This piece closes the top of a carrier's body between its side covers and a central hood, and holds the covers' upper edges. Taking the vehicle's middle as datum and the supports' top as height zero, the body is 1,100 x 1,500 mm with 100 mm corners, the hood 964 x 1,364 mm with corners cut 52 mm at 45°, M5 threads for support lie 50 mm inside the outline (at ±282 on the ends, ±180 and ±453 on the sides), and those of the covers 18 mm inside it and 17 mm lower (at ±235 on the ends, ±512 and ±612 on the sides). A boss 17 mm long is welded under the piece at each of the covers' threads, and a rim 1.5 mm thick and 16 mm deep under its outer edge. Two 62 mm scanners pass through at 492 mm across and 692 mm along, in opposite corners, and see out from 7 mm up; the welded supports can be half a millimetre out, hands rest on the outer edge, and 40 are needed a year.

One ring in one piece keeps all 24 fixing points and both scanner openings true to each other, which separate strips on a welded frame would not. Laser cutting makes it from a single sheet, and at 40 a year no tool would pay.

S235 at 3 mm, stiffened by the rim, spans between the supports and carries the covers, and its top stays 4 mm under the scanners' view. The opening follows the hood with a 3 mm gap, which leaves a band 65 mm wide along the straight sides.

Screw holes are 6.6 mm for M5, so each point can be 0.8 mm out. Each scanner gets a 66 mm hole, 2 mm clear all round. That leaves 7.6 mm of metal at the body's corner, narrow but enough for a hand, even without the rim: 100 N in the middle of a strip 66 mm long, held at both ends, give 825 N·mm, and over 11.4 mm³ that is 72 MPa of the steel's 235.

The outer top edge is where a hand lands, so a router rounds it to 2 mm. The other edges stay as cut.

The part in build123d (millimetres):

```python
"""Ledge."""

import math
from build123d import *

WIDTH, LENGTH, CORNER = 1100, 1500, 100
HALF_W, HALF_L = WIDTH / 2, LENGTH / 2
COVER_HOLE = 6.6  # for M5, with room for the welded frame's tolerance
HANGER_SCREW_IN = 18
HANGER_X = 235
LEG_HANGER_Y = 612
SIDE_HANGER_Y = 512
LEDGE_T = 3
LEDGE_ROUND = 2
LEDGE_SCREW_IN = 50
HOOD_IN = 68
HOOD_CUT = 52
HOOD_GAP = 3
SCANNER_X = -492
SCANNER_Y = -692
SCANNER_D = 62
UPRIGHT_X = 282
UPRIGHTS_Y = (-453, -180, 180, 453)
SIDES, QUARTERS = (1, -1), [(1, -1), (1, 1), (-1, 1), (-1, -1)]
CUT = Mode.SUBTRACT


def rounded(corners):
    """A closed outline through (x, y) or (x, y, radius)."""
    points, edges, ends = [Vector(*c[:2]) for c in corners], [], []
    for k, corner in enumerate(corners):
        here, radius = points[k], corner[2] if len(corner) > 2 else 0
        back, on = (points[k - 1] - here).normalized(), (points[(k + 1) % len(points)] - here).normalized()
        half = math.radians(back.get_angle(on)) / 2
        run = radius / math.tan(half) if radius else 0
        ends.append((here + back * run, here + on * run))
        if radius:
            edges.append(Edge.make_three_point_arc(ends[-1][0], here + (back + on).normalized() * (radius / math.sin(half) - radius), ends[-1][1]))
    edges += [Edge.make_line(a[1], b[0]) for a, b in zip(ends, ends[1:] + ends[:1]) if (a[1] - b[0]).length > 1e-6]
    face = Face(Wire(edges))
    return face if face.normal_at().Z > 0 else -face


def slab(w, h, z0, z1, radius=0, at=((0, 0),), mode=Mode.ADD):
    for x, y in at:
        extrude(Pos(x, y, z0) * rounded([(u * w / 2, v * h / 2, radius) for u, v in QUARTERS]), z1 - z0, mode=mode)


def boss(d, z0, z1, at=((0, 0),), mode=Mode.ADD):
    with Locations(*[(x, y, (z0 + z1) / 2) for x, y in at]):
        Cylinder(d / 2, z1 - z0, mode=mode)


def bore(d, z0, z1, at=((0, 0),)):
    boss(d, z0, z1, at, CUT)


HALF_TURNS = [Rot(0, 0, 0), Rot(0, 0, 180)]
UPRIGHTS = [Location((u * UPRIGHT_X, v * HALF_L, 0), (0, 0, -90 * v)) for u, v in QUARTERS] + [
    Location((u * HALF_W, y, 0), (0, 0, 90 + 90 * u)) for u in SIDES for y in UPRIGHTS_Y]  # on the outline, +x points inward
HANGERS = [turn * Location((u * x, -y, 0), (0, 0, 90 + u * inward)) for turn in HALF_TURNS for x, y, inward in ((HANGER_X, HALF_L, 0), (HALF_W, LEG_HANGER_Y, 90)) for u in SIDES] + [
    Location((u * HALF_W, v * SIDE_HANGER_Y, 0), (0, 0, 90 + 90 * u)) for u in SIDES for v in SIDES]  # placed like the uprights: four on each end cover, two on each side cover


def hood_plan(inset):
    x, y = HALF_W - HOOD_IN - inset, HALF_L - HOOD_IN - inset
    cut = HOOD_CUT - inset * (2 - math.sqrt(2))
    return [p for u, v in QUARTERS for p in [(u * (x - cut), v * y), (u * x, v * (y - cut))][::-u * v]]


def ledge_holes():
    return [tuple((place * Pos(LEDGE_SCREW_IN, 0)).position)[:2] for place in UPRIGHTS]


HANGER_SCREWS = [tuple((place * Pos(HANGER_SCREW_IN, 0)).position)[:2] for place in HANGERS]

with BuildPart() as ledge:
    slab(WIDTH, LENGTH, 0, LEDGE_T, CORNER)
    fillet(ledge.edges().group_by(Axis.Z)[-1], LEDGE_ROUND)
    extrude(rounded([(*p, 4) for p in hood_plan(-HOOD_GAP)]), LEDGE_T, mode=CUT)
    bore(SCANNER_D + 4, 0, LEDGE_T, [(u * SCANNER_X, u * SCANNER_Y) for u in SIDES])
    bore(COVER_HOLE, 0, LEDGE_T, ledge_holes() + HANGER_SCREWS)

result = ledge.part
```
